We need the rear half of the skin round a clean-room robot's body, 120 a year. It also has to stiffen the frame. Sizes are from the body's centre; heights are from the top of its base plate.

- A rail plate's back face, 288 wide, lies 178.5 behind the centre. M4 threads at x = ±130, heights 30, 155, 280, 405 and 530.
- Side posts have outer faces at x = ±178.5. M4 threads 10 behind the centre, heights 50, 285 and 520.
- The carriage bends the rail plate with 178 N m; the cover ties it to the posts.
- An eight-sided top, 356 across with corners cut 32, lies inside the cover's upper edge at height 580.
- M12 cap heads, Ø18, stand on the base at x = ±169, 173 behind the centre.
- A front cover meets it at the centre plane.
- It is wiped clean and comes off for service.

One sheet of 1.5 mm 304 is cut by laser and folded four times by 45°. That gives a back, two slanted corners and two sides without a weld. The polished steel needs no paint that could flake in a clean room.

The sides do the stiffening. They stand edgewise to the rail plate's bending and carry its push to the posts in shear, through ten screws in the back and six in the sides.

The corners are cut 33 mm. Their faces then pass 10.6 mm from the middle of the holding-down screws, 1.6 mm clear of the Ø18 heads. The inside bend radius is 4.5 mm, which leaves the back flat over the whole rail plate.

All holes are Ø5 for M4, to take up the folds' tolerance. The sides stop 0.25 mm short of the centre plane, and the lower edge stays 0.25 mm off the base plate, so neither edge rubs or jams.

The model, in build123d:

```python
"""Rear cover. Its back looks toward -y, and z = 0 is its lower edge, 0.25 mm over the base plate; the screw heights below count from the base plate's underside, 20 mm under its top."""

from build123d import *

BODY_W, BODY_H, BODY_CORNER = 360, 600, 33
SKIN_T, SKIN_BEND, SEAM = 1.5, 4.5, 0.5
SKIN_SCREW_Y, SKIN_SCREW_Z, SKIN_HOLE = 10, (70, 305, 540), 5
REAR_SCREW_X, REAR_SCREW_Z = 130, (50, 175, 300, 425, 550)  # the rear cover braces the rail plate against the side posts
BASE_T = 20
DOWN = (Align.CENTER, Align.CENTER, Align.MAX)
OVER = Rot(180, 0, 0)
FACING = {"+x": Rot(0, 90, 0), "-x": Rot(0, -90, 0), "+y": Rot(-90, 0, 0), "-y": Rot(90, 0, 0), "+z": Rot(0, 0, 0), "-z": OVER}


def drilled(places, d, depth):
    with Locations(*places):
        Cylinder(d / 2, depth, align=DOWN, mode=Mode.SUBTRACT)


def octagon(width, depth, corner, radius=0):
    with BuildSketch() as plan:
        Rectangle(width, depth)
        chamfer(plan.vertices(), corner)
        if radius:
            fillet(plan.vertices(), radius)
    return plan.sketch


REAR_SCREWS = [(s * REAR_SCREW_X, z) for s in (-1, 1) for z in REAR_SCREW_Z]
SKIN_Z, SKIN_H = BASE_T + SEAM / 2, BODY_H - BASE_T - SEAM / 2


def skin_section():
    with BuildSketch() as section:
        add(octagon(BODY_W, BODY_W, BODY_CORNER, SKIN_BEND + SKIN_T))
        offset(amount=-SKIN_T, mode=Mode.SUBTRACT)
        split(bisect_by=Plane.XZ.offset(SEAM / 2))
    return section.sketch


def skin_screws(sides):
    return [Pos(s * BODY_W / 2, y * SKIN_SCREW_Y, z) * FACING["+x" if s > 0 else "-x"] for y in sides for s in (-1, 1) for z in SKIN_SCREW_Z]


def side_cover():
    with BuildPart() as cover:
        extrude(skin_section(), SKIN_H)
        drilled([Pos(0, 0, -SKIN_Z) * p for p in skin_screws([-1])], SKIN_HOLE, SKIN_T)
    return cover.part


with BuildPart() as cover:
    add(side_cover())
    drilled([Pos(x, -BODY_W / 2, z - SKIN_Z) * FACING["-y"] for x, z in REAR_SCREWS], SKIN_HOLE, SKIN_T)

result = cover.part
```
